A loading tray runs out through a cut-out in a polished stainless wall, 1.5 mm thick, and the raw edge needs a surround that is safe for hands and cartridges. The cut-out is 166.6 x 100.6 mm with 12.3 mm corners. Measured from its centre, tray and cartridge fill 73 mm to either side, 41 mm down and 41 mm up as they pass. That counts the ball plungers, which stand 3 mm out of the tray's sides, and the hold-down screws, which stand 3 mm out below it. In front, a sliding door's rim passes 4 mm from the wall's face. Behind, a lifting table passes 8 mm from that same face. The surround is wiped with 70% ethanol and carries no load beyond a knock from the cartridge. 800 instruments a year take one each.

Two moving parts pass close by, so the surround has to be flat in front and short behind. A 1.5 mm lip leaves 2.5 mm to the door's rim. A skirt reaching 5 mm back from the wall's face leaves 3 mm to the table.

The lip measures 172 x 106 mm and overlaps the steel by 2.7 mm all round. That hides the cut edge and gives a land for adhesive, so no screw heads show. The skirt is 166 x 100 mm and centres the frame in the cut-out with 0.3 mm a side.

The clear opening is about 162 x 96 mm. The tray's plungers have 8 mm on each side, its screws 7 mm below, and the cartridge 7 mm above.

I mould it in PC-ABS in one piece. Lip, skirt and opening all have 1 to 3° of draft along one axis, so a plain two-part mould is enough.

CAD program (CadQuery, mm):

```python
"""Port frame."""

import cadquery as cq

PORT_W = 162
PORT_H = 96
PORT_R = 10


def drafted(sketch, wide, narrow, angle):
    """The sketch at the height wide, drawn with draft to the height narrow."""
    return (
        cq.Workplane("XY", origin=(0, 0, wide))
        .placeSketch(sketch)
        .extrude(narrow - wide, taper=angle)
    )


def centred(w, h, r):
    return cq.Sketch().rect(w, h).vertices().fillet(r)


def port_opening():
    return drafted(centred(PORT_W + 0.4, PORT_H + 0.4, PORT_R), 1.5, -5, 2)


result = (
    drafted(centred(PORT_W + 10, PORT_H + 10, PORT_R + 5), 0, 1.5, 3)
    .union(drafted(centred(PORT_W + 4, PORT_H + 4, PORT_R + 2), 0, -5, 1))
    .cut(port_opening())
)
```
